The rear end of a robot's hull needs a removable cover that is also its control panel. Datum: floor under the robot's centre. The cover rests on the 22 mm wide inward flanges of two side walls, 236 mm over their outsides, whose faces stand upright at x = 221 from z = 76 to 121, slope to x = 181, z = 179.5, then run level to the deck's edge at x = 151. M4 threads lie at y = ±105: at x = 160 on top, x = 203 on the slope and z = 104 on the upright. A guard's two 8 mm posts are screwed on from inside with M4 at y = ±50, z = 91. The guard's tube is 22 mm out and sees 170 N upward or 300 N inward. The panel holds two aerial sockets (6.35 mm thread, at least 150 mm apart), a snap-in meter (cut-out 26.5 x 45.5, frame 29 x 48), a snap-in switch (22.2 x 28.2, frame 25 x 32), and a charge socket and stop button, both M8. 300 a year.

The flanges give three faces in a row, so one strip of 2 mm S235 with two folds covers them. Every opening is laser cut in the flat blank, so the panel costs no extra set-up.

All controls go on the slope, which has 72 mm of length and faces a standing user. The meter sits in the middle and the switch beside it, with 6 mm between their frames. The stop button is low on the switch's side, away from the charge socket on the other. The aerial holes, 6.8 wide, are 156 apart.

The screw and post holes are 4.8, to take up the coat and the folds. The level strip ends at x = 151.6, which leaves a 0.6 seam to the deck.

The posts load the upright face 46 mm inboard of the flanges: 170 N at 22 mm is 3.7 N m into plain sheet. I want a proof pull on the first piece.

The part in build123d (millimetres):

```python
"""Rear cover."""

import math
from build123d import *

wall_t, skin_t, bend_r = 2, 1.5, 2  # sides, belly and covers; deck and inner sheets
belly_z, deck_z, hull_y = 45, 181, 118
top_x, nose_x, slope = 182.5, 223, 56
cover_z = deck_z - skin_t + wall_t  # the covers stand 0.5 over the deck, whose short lips need the thinner sheet
shoulder_z = cover_z - (nose_x - top_x) * math.tan(math.radians(slope))
ramp = 30  # 45 degree run-back under each nose
chin_z = belly_z + ramp
chin_gap = 1
screw_y = 105
strip_screw_x = 160
slope_screw_s = 39
nose_screw_z = 104
m4_wide = 4.8
deck_x = 151
seam = 0.6
guard_z = 91
post_y = 50
sma_s = 47
sma_y = 78
sma_hole = 6.8
meter_at = (39, 0)
meter_cut = (26.5, 45.5)
switch_at = (46, -46)
switch_cut = (22.2, 28.2)
jack_at = (47, 54)
stop_at = (61, -72)
small_hole = 8.5
both = (-1, 1)


def on_top(x, y, z=deck_z):
    return Pos(x, y, z)


def on_slope(s, y):
    return Pos(top_x, 0, cover_z) * Rot(0, slope, 0) * Pos(s, y, 0)


def on_nose(z, y):
    return Pos(nose_x, y, z) * Rot(0, 90, 0)


cover_seats = [seat for e in both for seat in (on_top(strip_screw_x, e * screw_y, cover_z), on_slope(slope_screw_s, e * screw_y), on_nose(nose_screw_z, e * screw_y))]
post_seats = [on_nose(guard_z, e * post_y) for e in both]
sma_seats = [on_slope(sma_s, e * sma_y) for e in both]
cover_holes = [(seat, m4_wide) for seat in cover_seats + post_seats]
rear_holes = cover_holes + [(seat, sma_hole) for seat in sma_seats] + [(on_slope(*at), small_hole) for at in (jack_at, stop_at)]
rear_windows = [(on_slope(*meter_at), meter_cut), (on_slope(*switch_at), switch_cut)]
cover_corners = [(nose_x, chin_z + chin_gap), (nose_x, shoulder_z), (top_x, cover_z), (deck_x + seam, cover_z)]


def meet(line_a, line_b):
    """Where two lines (point, direction) cross."""
    (p, a), (q, b) = line_a, line_b
    return p + a * ((q - p).cross(b).Z / a.cross(b).Z)


def left_of(way):
    return Vector(-way.Y, way.X)


def shifted(corners, by):
    """The lines through neighbouring corners, each moved to its left."""
    points = [Vector(c) for c in corners]
    ways = [(b - a).normalized() for a, b in zip(points, points[1:])]
    return [(p + left_of(way) * by, way) for p, way in zip(points, ways)]


def rounded(points, radii, plane=Plane.XZ):
    """A polygon with a radius (or 0) at each corner."""
    with BuildSketch() as shape:
        with BuildLine():
            Polyline(*points, close=True)
        make_face()
        for point, r in zip(points, radii):
            if r:
                fillet(shape.vertices().sort_by_distance(Vector(point))[0], r)
    return plane * shape.sketch


def folded(corners, t, inner_radii, plane=Plane.XZ):
    """The section of a sheet folded at the corners."""
    lines = shifted(corners, t)
    other = [lines[0][0], *(meet(a, b) for a, b in zip(lines, lines[1:])), Vector(corners[-1]) + left_of(lines[-1][1]) * t]
    lefts = [a[1].cross(b[1]).Z > 0 for a, b in zip(lines, lines[1:])]
    near = [0, *(r + t * left for r, left in zip(inner_radii, lefts)), 0]
    far = [0, *(r + t * (not left) for r, left in zip(inner_radii, lefts)), 0]
    return rounded([Vector(c) for c in corners] + other[::-1], near + far[::-1], plane)


def cutouts(holes, windows=()):
    """The outlines of holes and windows, each on its own face of a folded piece."""
    return [seat * Face(Wire.make_circle(d / 2)) for seat, d in holes] + [seat * Face.make_rect(*size) for seat, size in windows]


with BuildPart() as part:
    extrude(folded(cover_corners, wall_t, [bend_r] * 2), amount=hull_y, both=True)
    extrude(cutouts(rear_holes, rear_windows), amount=wall_t + 1, both=True, mode=Mode.SUBTRACT)

result = part.part
```
